The sealed motor box of our pool robot needs its cover, and the pump motor and electronics should hang from it so that they come out together. 30,000 a year, 2 m deep, 35 °C.

Datum: x from the robot's middle, y rearward, z up. The box's rim is at z 128, outline 232 x 130 centred on y 87.6, with inner walls 201 x 99 and a 3 mm O-ring round them. Its 3.5 mm screws are at x ±20, ±60, ±97 on y 27.4 and 147.9, and at (±111.5, 90).

- Pump motor (0.7 kg): axis (0, 106.5), face z 118, centring spigot Ø21.9, screws ±32, ±20 from the axis. Its 8 mm shaft goes up through the lid at 2,800 rpm; seals are 8 x 22 x 7.
- Board: 2.9 mm screws at x 46 and 93, y 47.5 and 128.5, face z 120.
- Cable socket: M16 thread at (-72, 98).

The fast shaft is the likeliest leak, so it gets two seals. They press in from above and below, against a 3.5 mm shoulder. The 17 mm hole through it is a chamber for grease, which keeps both lips wet and the water off the inner one.

The pump motor's spigot enters the same 22 mm bore as the lower seal, so the seals follow the motor's axis. Posts bring the motor's screws down to z 118 and the board's to z 120.

Water pushes the lid on: 20 kPa over about 208 x 106 mm is 440 N. The plate is 3.5 mm thick and spans 99 mm. Resting freely and without ribs it would see 0.75 x 0.02 x 99² / 3.5² = 12 MPa. Ribs 3.5 mm high on the wet side limit the sag, but their tips see more than the bare plate would. A rib 2 mm thick at the root and 1.92 mm at the tip, with its 63.5 mm of plate, has a second moment of area of 315 mm⁴ and its tip 5.15 mm from the neutral axis. The moment is 0.02 x 99² / 8 x 63.5 = 1,556 N mm, so the tip sees 1,556 x 5.15 / 315 = 25 MPa in compression. Glass-filled PP carries that too for the hours of a dive.

With straight sides the ribs, about a metre of them in all, would drag in the mould. They have 0.6° of draft a side, which takes only 0.04 mm off each side at the tip.

A lip 4 mm deep drops inside the walls and centres the lid before the screws go in. The dry side is smooth where the O-ring seals.

CAD program (build123d, mm):

```python
"""Box lid."""

import math
from build123d import *

DRAFT = 1  # degrees, where blocks() is given no other
RIB_DRAFT = 0.6  # degrees, on ribs, bosses and cored holes; the seals' bores are drawn straight
PILOT = {2.9: 2.3, 3.5: 2.8, 4.2: 3.4}  # mouths of the cored holes for thread-forming screws
CLEAR = {2.9: 3.3, 3.5: 4, 4.2: 4.8}


def mirrored(*spots):
    return [(side * x, y) for x, y in spots for side in (1, -1)]


BOX_X, BOX_Y, BOX_CORNER, BOX_WALL, BOX_DRAFT = 99.6, (39.3, 136), 5, 3, 0.75
BOX_Z = 44.5
BOX_TOP = 128
BOX_FLANGE_W = 15.5
BOX_LID_T = 3.5
BOX_FLARE = (BOX_TOP - BOX_Z - BOX_WALL) * math.tan(math.radians(BOX_DRAFT))
LID_SCREW_AT = 10.8
LID_SCREWS = mirrored(*[(x, y) for x in (20, 60, 97) for y in (BOX_Y[0] - BOX_FLARE - LID_SCREW_AT, BOX_Y[1] + BOX_FLARE + LID_SCREW_AT)], (BOX_X + BOX_FLARE + LID_SCREW_AT, 90))
SEAL_OD = 22
SEAL_W = 7
PUMP = (0, 106.5)
PUMP_FACE = 118
PUMP_SCREWS = mirrored((32, PUMP[1] - 20), (32, PUMP[1] + 20))
SOCKET = (-72, 98)
SOCKET_HOLE = 16
BOARD_AT = (69.5, 88)
BOARD_SIZE = (56, 90)
BOARD_Z = 120
BOARD_HOLE_IN = 4.5
BOARD_HOLES = [(i * (BOARD_SIZE[0] / 2 - BOARD_HOLE_IN), j * (BOARD_SIZE[1] / 2 - BOARD_HOLE_IN)) for i in (1, -1) for j in (1, -1)]
BOARD_SCREWS = [(BOARD_AT[0] + x, BOARD_AT[1] + y) for x, y in BOARD_HOLES]
UP = (Align.CENTER, Align.CENTER, Align.MIN)
CUT = Mode.SUBTRACT


def slope(degrees):
    return math.tan(math.radians(degrees))


def pegs(spots, root, tip, d, mode=Mode.ADD, draft=RIB_DRAFT):
    """Round bosses or cored holes along z, d across at the tip and wider toward the root."""
    height = abs(tip - root)
    with Locations(*[Location((x, y, root), (0 if tip > root else 180, 0, 0)) for x, y in spots]):
        if draft:
            Cone(d / 2 + height * slope(draft), d / 2, height, align=UP, mode=mode)
        else:
            Cylinder(d / 2, height, align=UP, mode=mode)


def bores(spots, mouth, end, d, lead=0.4):
    """Straight holes along z, with a lead-in at the mouth."""
    pegs(spots, mouth, end, d, CUT, 0)
    if lead:
        pegs(spots, mouth, mouth + math.copysign(lead, end - mouth), d, CUT, 45)


def pilots(spots, mouth, end, screw):
    """Cored holes for thread-forming screws; they narrow from the mouth by the draft."""
    pegs(spots, mouth, end, PILOT[screw] - 2 * abs(end - mouth) * slope(RIB_DRAFT), CUT)
    pegs(spots, mouth, mouth + math.copysign(0.5, end - mouth), PILOT[screw] - 0.1, CUT, 45)


def blocks(boxes, root, tip, corner=0.0, mode=Mode.ADD, draft=DRAFT):
    """Pads, ribs or pockets along z. Each box (x0, x1, y0, y1) is their size at the root; they narrow toward the tip."""
    way = 1 if tip > root else -1
    with BuildSketch(Plane((0, 0, root), (1, 0, 0), (0, 0, way))) as plan:
        for x0, x1, y0, y1 in boxes:
            with Locations(((x0 + x1) / 2, way * (y0 + y1) / 2)):
                if corner:
                    RectangleRounded(abs(x1 - x0), abs(y1 - y0), corner)
                else:
                    Rectangle(abs(x1 - x0), abs(y1 - y0))
    extrude(plan.sketch, abs(tip - root), dir=(0, 0, way), taper=draft, mode=mode)


def both_sides(x0, x1, y0, y1):
    return [(x0, x1, y0, y1), (-x1, -x0, y0, y1)]


def box_plan(out):
    """The motor box's outline at its top, this far outside the inner wall."""
    out += BOX_FLARE
    return [(-BOX_X - out, BOX_X + out, BOX_Y[0] - out, BOX_Y[1] + out)], BOX_CORNER + out


def box_blocks(out, root, tip, mode=Mode.ADD, draft=BOX_DRAFT):
    boxes, corner = box_plan(out)
    blocks(boxes, root, tip, corner, mode, draft)


LID_TOP = BOX_TOP + BOX_LID_T

with BuildPart() as lid:
    box_blocks(BOX_FLANGE_W, BOX_TOP, LID_TOP)
    with BuildPart(mode=Mode.PRIVATE) as lip:
        box_blocks(-0.3, BOX_TOP, BOX_TOP - 4, draft=3)
        box_blocks(-2.4, BOX_TOP - 4, BOX_TOP, CUT)
    add(lip.part)
    for rib in [*both_sides(12, 103, PUMP[1] + 11, PUMP[1] + 13), (-103, 103, 50, 52), (-103, 103, 72, 74), *both_sides(38, 40, 37, 139), *both_sides(87, 89, 37, 139)]:
        blocks([rib], LID_TOP - 0.5, LID_TOP + 3.5, draft=RIB_DRAFT)  # one at a time, as they cross
    pegs([PUMP], LID_TOP - 1, LID_TOP + SEAL_W + 0.5, SEAL_OD + 5.4)
    bores([PUMP], LID_TOP + SEAL_W + 0.5, LID_TOP, SEAL_OD)
    pegs([PUMP], BOX_TOP + 1, PUMP_FACE, SEAL_OD + 4.6)
    bores([PUMP], PUMP_FACE, BOX_TOP, SEAL_OD)
    pegs([PUMP], BOX_TOP - 1, LID_TOP + 1, SEAL_OD - 5, CUT)  # chamber between the two seals, packed with silicone grease
    pegs(PUMP_SCREWS, BOX_TOP + 1, PUMP_FACE, 7.4)
    pilots(PUMP_SCREWS, PUMP_FACE, BOX_TOP + 1, 3.5)
    pegs(BOARD_SCREWS, BOX_TOP + 1, BOARD_Z, 6.2)
    pilots(BOARD_SCREWS, BOARD_Z, BOX_TOP + 1, 2.9)
    pegs(LID_SCREWS, BOX_TOP - 1, LID_TOP + 1, CLEAR[3.5], CUT, 0)
    pegs([SOCKET], BOX_TOP - 1, LID_TOP + 1, SOCKET_HOLE + 0.2, CUT, 0)

result = lid.part
```
